This part joins a robot's drive wheel to the last gear of its gearbox and turns round a fixed axle. Twenty a year.

The datum is the part's gear-side end, with distances outward in mm. The axle is 15 in diameter. It has a shoulder at 0, a washer face at 52 and an M10 nut, and its tip is at 68. Two 15 x 35 x 11 ball bearings run between shoulder and washer, and a spacer 20 in diameter and 30 long stands between their inner rings. A 35 x 7 press-in cap must keep water off the nut.

The gear is 12 wide with a 40 bore and sits from 0 to 12. The wheel disc is 5 thick with a 40.2 bore, and its inner face is at 47.5. Each has five M5 clearance holes on a 50 circle, the disc's turned 36° from the gear's. An oil seal for a 60 shaft runs between 13.8 and 21.8.

Peak torque is 26 N m. The tyre's middle is at 50 and takes 855 N in a kerb shock. Outside the seal it is wet.

Everything here shares one axis, so it is a turned part, bored from both ends. I choose 42CrMo4, with bearing seats and the seal's land ground and the rest zinc plated against the wet.

The 60 mm body runs from 12 to 47.5, so its two faces locate gear and disc, and its outside is the seal's track. A 40 mm spigot at each end centres them. Bearing seats lie at 0 to 11 and 40.7 to 52, with a 30 mm bore between. Were their shoulders 30 apart, exactly the spacer's length, then with a spacer 0.1 short the nut would squeeze the balls. So the outer seat is 0.3 deeper than its bearing is wide, and the bearing is pressed in only until it meets the spacer. In a kerb shock the outer bearing takes 855 x 44.5 / 41 = 930 N, well inside its static rating.

Five M5 threads, 13 mm deep, enter each face. At peak torque each screw's share is 26 / 0.025 / 5 = 208 N. Without the 36° turn, only about 1 mm of steel would be left between the drill points of the two sets.

The outer spigot runs on to 72, past the axle's tip, so the cap presses into its bore and covers the nut.

CAD program (OpenSCAD, mm):

```openscad
// Wheel hub.

$fn = 96;

BIG = 30;
FRAME_X = 85;
TRACK = 370;
DISC_T = 5;
SPOKES = 5;
BEARING = [15, 35, 11, 21.4];  // 6202, ISO 15: bore, outside, width; inner ring
LEAD_IN = 0.5;
PRESS = 0.02;
SLIP = 0.03;
FLOAT = 0.3;  // behind the outer bearing, so that a short spacer cannot preload it
PLATE_T = 8;
CASE_BACK = 12;
FAST_W = 10;
SLOW_W = 12;
GEAR_GAP = 1;
STAGE_GAP = 4;
HUB_D = 60;
SPIGOT_D = 40;
HUB_BORE = 30;
HUB_PCD = 50;
HUB_TAP = 13;
HUB_DRILL = 16;
HUB_NOSE = 20;
PLATE_AT = FRAME_X + BIG / 2;
CASE_AT = PLATE_AT + PLATE_T;
ROOM_AT = CASE_AT + CASE_BACK;
FAST_AT = ROOM_AT + GEAR_GAP;
SLOW_AT = FAST_AT + FAST_W + STAGE_GAP;
DISC_AT = (TRACK - DISC_T) / 2;
HUB_L = DISC_AT + DISC_T - LEAD_IN - SLOW_AT;  // over its bearings
HUB_END = HUB_L + HUB_NOSE;
TAP = 5;
TAP_DRILL = 4.2;

EDGE = 1;  // chamfer on the outside edges
FLANGE_END = DISC_AT - SLOW_AT;
SPIGOT_R = (SPIGOT_D - SLIP) / 2;
SEAT_R = (BEARING[1] - PRESS) / 2;
NOSE_R = (BEARING[1] + SLIP) / 2;
SEAT_AT = HUB_L - BEARING[2] - FLOAT;
eps = 0.01;

// (radius, z) points
HUB = [
    [SPIGOT_R - EDGE, 0],
    [SPIGOT_R, EDGE],
    [SPIGOT_R, SLOW_W],
    [HUB_D / 2 - EDGE, SLOW_W],
    [HUB_D / 2, SLOW_W + EDGE],
    [HUB_D / 2, FLANGE_END - EDGE],
    [HUB_D / 2 - EDGE, FLANGE_END],
    [SPIGOT_R, FLANGE_END],
    [SPIGOT_R, HUB_END - EDGE],
    [SPIGOT_R - EDGE, HUB_END]
];

HUB_INSIDE = [
    [NOSE_R + LEAD_IN, HUB_END],
    [NOSE_R, HUB_END - LEAD_IN],
    [NOSE_R, HUB_L],
    [SEAT_R, HUB_L - (NOSE_R - SEAT_R)],
    [SEAT_R, SEAT_AT],
    [HUB_BORE / 2 + LEAD_IN, SEAT_AT],
    [HUB_BORE / 2, SEAT_AT - LEAD_IN],
    [HUB_BORE / 2, BEARING[2] + LEAD_IN],
    [HUB_BORE / 2 + LEAD_IN, BEARING[2]],
    [SEAT_R, BEARING[2]],
    [SEAT_R, LEAD_IN],
    [SEAT_R + LEAD_IN, 0]
];

module ring(pcd, count, start = 0)
    for (k = [0 : count - 1])
        rotate([0, 0, start + 360 * k / count])
            translate([pcd / 2, 0, 0])
                children();

// The room of a blind hole along -z with its drill point, opened to a wider size by a tap or reamer.
module drilled(d, depth, wide, wide_depth)
    rotate_extrude()
        polygon([
            [0, eps],
            [0, -depth - 0.3 * d],
            [d / 2, -depth],
            [d / 2, -wide_depth],
            [wide / 2, -wide_depth],
            [wide / 2, eps]
        ]);

module screw_hole()
    drilled(TAP_DRILL, HUB_DRILL, TAP, HUB_TAP);

difference() {
    rotate_extrude()
        polygon(concat(HUB, HUB_INSIDE));

    // gear screws
    translate([0, 0, SLOW_W])
        ring(HUB_PCD, SPOKES)
            mirror([0, 0, 1])
                screw_hole();

    // wheel screws
    translate([0, 0, FLANGE_END])
        ring(HUB_PCD, SPOKES, 180 / SPOKES)
            screw_hole();
}
```
